The lower strand of a 06B roller chain, running 781 between sprockets at up to 0.32 m/s, must not sag onto a steel stop block that travels below it. Measured from the frame wall beside the chain and from the ground, the strand lies 3 to 17 off the wall with its underside at 61, and the stop block comes within 9 of the wall with its top at 55; the wall has three M5 threads, 250 apart, at a height of 51. Only the slack strand's own weight of about 3 N rests on the support, the site is indoors, and 600 are needed a year.

The load is tiny, so what matters is sliding and the narrow gap between chain and stop block. An acetal angle of 16 × 16 × 3, an extruded wear strip, fits both. It is sawn to 680 and drilled, with no tool to pay for.

The upper leg lies about 0.5 under the straight line of the chain. A strand of 3 N sags by that much over 781 even when it is pulled with 3 × 781 / (8 × 0.5) = 590 N, so only a harder pull lifts it clear; otherwise it slides on plastic. The leg's underside is 2.5 above the stop block, and still 1.7 if the strip sits 0.8 low in the play of its screw holes. The other leg hangs down the wall, stiffens the strip and takes three button-head screws, which clear the block by 3.

Acetal grows by about 0.5 mm over 250 mm when it warms by 20 °C. The holes are therefore 6.6 for M5 screws, so the strip can move instead of bowing up into the chain.

The model, in CadQuery:

```python
"""Chain guide. An angle under the roller chain's lower strand, which keeps it off the stop block when it is slack.

The origin lies on the wall's face, level with the top of the angle, 60.5 above the ground; x points into the wall and z up.
"""

import cadquery as cq

GUIDE_L = 680
GUIDE_LEG = 16
GUIDE_T = 3
GUIDE_SCREWS = (-250, 0, 250)
GUIDE_SCREW_Z = 51
GUIDE_Z = 60.5
CLEAR = {3: 3.4, 4: 4.5, 5: 5.5, 6: 6.6, 8: 9}

GUIDE_SECTION = [(0, 0), (-GUIDE_LEG, 0), (-GUIDE_LEG, -GUIDE_T), (-GUIDE_T, -GUIDE_T), (-GUIDE_T, -GUIDE_LEG), (0, -GUIDE_LEG)]

guide = cq.Workplane("XZ").polyline(GUIDE_SECTION).close().extrude(GUIDE_L / 2, both=True)

screw_holes = (
    cq.Workplane("YZ")
    .pushPoints([(y, GUIDE_SCREW_Z - GUIDE_Z) for y in GUIDE_SCREWS])
    .circle(CLEAR[6] / 2)
    .extrude(-GUIDE_T)
)

result = guide.cut(screw_holes)
```
